The side covers of a service robot meet its top cover at seams with foam under them. Their upper edges need holding down on that foam where no screw may show.

Section across a seam, seam at x 0, x toward the side cover, z 0 at the cover's underside (mm):
- A fixed frame, 2 thick, lies under the seam with its top at z -4, and ends at x 9.
- The foam, 6 thick when free, fills the gap above it as far as x 6.
- Frame tubes lie below z -14.
- At three of the seven places the cover's underside slopes down from the seam by 3°, and a door track lies below z -11.5 as far as x 6.5.
- The ABS cover goes on sideways, toward negative x, and comes off the same way for service.
- Allow for 50 N upward at each piece when somebody pulls at a cover.
- Seven per robot, all alike; 1,050 a year.

The cover arrives sideways, so a fixed tongue that slides under the frame does the job with no moving part. The hook is an L in section, 40 mm wide. Its root, from x 10 to 20, gives 400 mm² to bond to the cover and stays clear of foam and frame edge.

The tongue is 3 mm thick and reaches 10 mm under the frame. Its top lies 0.3 mm below the frame's underside: enough to slide, too little for the cover to lift off the foam. At the three sloping places the hook leans with the cover and the play is 0.45 mm, still little beside the 2 mm by which the foam is squeezed. The nose slopes down by 1.5 mm over 4 mm, so it finds its way under without being seen.

At 50 N, 7 mm from the root, the tongue sees 350 / 60 = 6 MPa, easy for PA12. The hook ends at z -9.3, well above the tubes; where it leans, it clears the door track by 1.8 mm. Small identical pieces pack tightly in a powder printer, so no mould is needed.

CAD program (FreeCAD, mm):

```python
"""Cover hook. Bonded under a cover, whose seam lies at x = 0; its tongue slides under the roof frame."""

import FreeCAD as App
import Part
from FreeCAD import Vector

HEIGHT = 550
CLEARANCE = 25  # under the covers
TOP = CLEARANCE + HEIGHT
WALL = 3
FRAME_TOP = 558
ROOF_T = 2
ROOF_Z = FRAME_TOP + 10
ROOF_LAP = 9
HOOK_W = 40
HOOK_ROOT = 10
HOOK_REACH = 10
HOOK_T = 3
HOOK_PLAY = 0.3

root, tip, under = ROOF_LAP + 1, ROOF_LAP - HOOK_REACH, ROOF_Z - ROOF_T - HOOK_PLAY - (TOP - WALL)
corners = [
    (root, 0),
    (root, under),
    (tip + 4, under),
    (tip, under - HOOK_T / 2),
    (tip, under - HOOK_T),
    (root + HOOK_ROOT, under - HOOK_T),
    (root + HOOK_ROOT, 0),
]
points = [Vector(x, -HOOK_W / 2, z) for x, z in corners]
profile = Part.Face(Part.makePolygon(points + [points[0]]))
hook = profile.extrude(Vector(0, HOOK_W, 0))

result = hook
Part.show(result)
```
